The arm of a load manipulator ends in a vertical tube, and a swivel for the tool hangs from it. Your part joins the two. Datum: the tube's axis and the joint face with the swivel.

- The tube is 76.2 mm outside with a 3.2 mm wall. It ends 4 mm above the joint face.
- The swivel has a round flange of 125 mm, six M8 bolts on a 104 mm circle, and a centring spigot 76.2 mm across and 3 mm high.
- The bolts' hexagon heads are on your side and need a spanner.

The tool and its load weigh 63 kg and tip the joint with 120 N m in any direction. It hangs above open food in a room that is washed daily. Thirty a year.

One bore can serve both neighbours, because tube and spigot have the same diameter. I cut it to 76.5 mm. The tube enters from above and is welded in; the last 4 mm stay free for the spigot, which then centres the swivel in the same bore. Tube and spigot each have 0.15 mm of play all round, so their axes agree within 0.3 mm.

The worst bolt carries about 0.77 kN from tipping and 0.10 kN from weight. Its lever to the tube's wall is 14 mm. At 9.53 mm thick, the ring sees about 20 MPa there. The thickness also leaves 5.5 mm of tube inside the bore.

The outside is 125 mm, flush with the swivel, so there is no step at the joint. The ring's flat top still stands out 24 mm round the tube and holds water and dirt; it must be wiped dry after each wash. Bolted up dry, the joint lets water creep between the bare faces and through the bolt holes, and drip on the food. So I have it bolted up with a thin film of food-grade silicone sealant over the whole joint face, under each bolt's head and under each nut below. The bolts are tightened while the film is wet, so that the surplus squeezes out and metal bears on metal; what comes out at the rim is wiped off flush. Whenever the joint is opened, the old film is cleaned off and a new one laid. The six holes are 9 mm. Between a bolt's head and the tube 6 mm remain, enough for the weld.

It is a flat ring with plain holes, so I laser-cut it from stainless 304.

CAD program (CadQuery, mm):

```python
"""Tool flange."""

import cadquery as cq

T10 = 9.53
CLEAR = {4: 4.5, 5: 5.5, 6: 6.6, 8: 9, 10: 11, 12: 13.5, 20: 22}
TUBE_D = 76.2
TOOL_FLANGE_D, TOOL_PCD, TOOL_BOLTS = 125, 104, 6

# bolted up on wet food-grade silicone sealant, also under the bolts' heads and nuts
flange = (
    cq.Workplane("XY")
    .circle(TOOL_FLANGE_D / 2)
    .circle(TUBE_D / 2 + 0.15)
    .extrude(T10)
    .faces(">Z")
    .workplane(origin=(0, 0, T10))
    .polarArray(TOOL_PCD / 2, 0, 360, TOOL_BOLTS)
    .hole(CLEAR[8])
)

result = flange
```
